- Covers the gap between a robot's fixed base and its turning column, and keeps hands and dust off the stop inside.
- Datum: the turning axis and the base's underside.
- Below, it sits on a ledge 105 mm up, against a conical wall of 451.6 mm radius there that leans inward by 14° and ends 125 mm up. The wall can take threads.
- Above, the column's flat underside turns 330 mm up.
- Fixed parts inside reach a radius of 415 mm at a height of 216 mm, and 399 mm at 270 mm.
- It covers 164° of the circle. An identical piece joins one edge and a 32° piece the other.
- A steel strip of 92 x 17 x 3 mm is welded upright on the outside at each edge, from 123 mm up the slope. Two M5 screws bolt it to the neighbour's strip.
- It must come off with the robot standing.
- No load but knocks.
- 600 a year.

An arc of 164° is less than half a circle, so the shell pulls off sideways and nothing above has to be lifted. I make it from 2 mm DC01 sheet, laser-cut flat as a sector, rolled to a cone, and powder-coated once its two strips are welded on.

The cone continues the wall's 14° lean, from 452 mm inside radius at the foot to 398 mm at the top. It clears the parts inside by almost 9 mm at the tightest height. A slope length of 225 mm brings its upper edge to about 324 mm, which leaves 6 mm under the turning column. Each edge stops 0.1° short, 0.8 mm at the foot, so neighbouring shells do not bind. Three 6.6 mm holes, 11 mm up the slope and 57° apart, take M6 screws into the wall.

The model, in CadQuery:

```python
"""Base guard."""

import math
import cadquery as cq

CLEAR = {3: 3.4, 4: 4.5, 5: 5.5, 6: 6.6, 8: 9, 10: 11, 12: 13.5, 16: 17.5, 20: 22, 24: 26}
GUARD_T, GUARD_R, GUARD_Z, GUARD_L, GUARD_LEAN = 2, 452, 105, 225, 14  # inside at its foot; length and angle of its slope
GUARD_SHELL = 164
GUARD_GAP = 0.1
GUARD_SCREWS_AT, GUARD_SCREW_UP = (25, 82, 139), 11  # degrees along a shell; from its foot


def on_slope(up, out):
    """The radius and height of a point up the guard's slope and out through its sheet."""
    lean = math.radians(GUARD_LEAN)
    return (
        GUARD_R - up * math.sin(lean) + out * math.cos(lean),
        GUARD_Z + up * math.cos(lean) + out * math.sin(lean),
    )


def guard_sheet(angle):
    return (
        cq.Workplane("XZ")
        .polyline([on_slope(0, 0), on_slope(GUARD_L, 0), on_slope(GUARD_L, GUARD_T), on_slope(0, GUARD_T)])
        .close()
        .revolve(angle - 2 * GUARD_GAP, (0, 0, 0), (0, 1, 0))
        .rotate((0, 0, 0), (0, 0, 1), GUARD_GAP)
    )


def make_base_guard():
    guard = guard_sheet(GUARD_SHELL)
    r, z = on_slope(GUARD_SCREW_UP, 0)
    lean = math.radians(GUARD_LEAN)
    screw = cq.Plane(origin=(r, 0, z), xDir=(0, 1, 0), normal=(math.cos(lean), 0, math.sin(lean)))
    hole = cq.Workplane(screw).circle(CLEAR[6] / 2).extrude(2 * GUARD_T, both=True)
    for a in GUARD_SCREWS_AT:
        guard = guard.cut(hole.rotate((0, 0, 0), (0, 0, 1), a))
    return guard


result = make_base_guard()
```
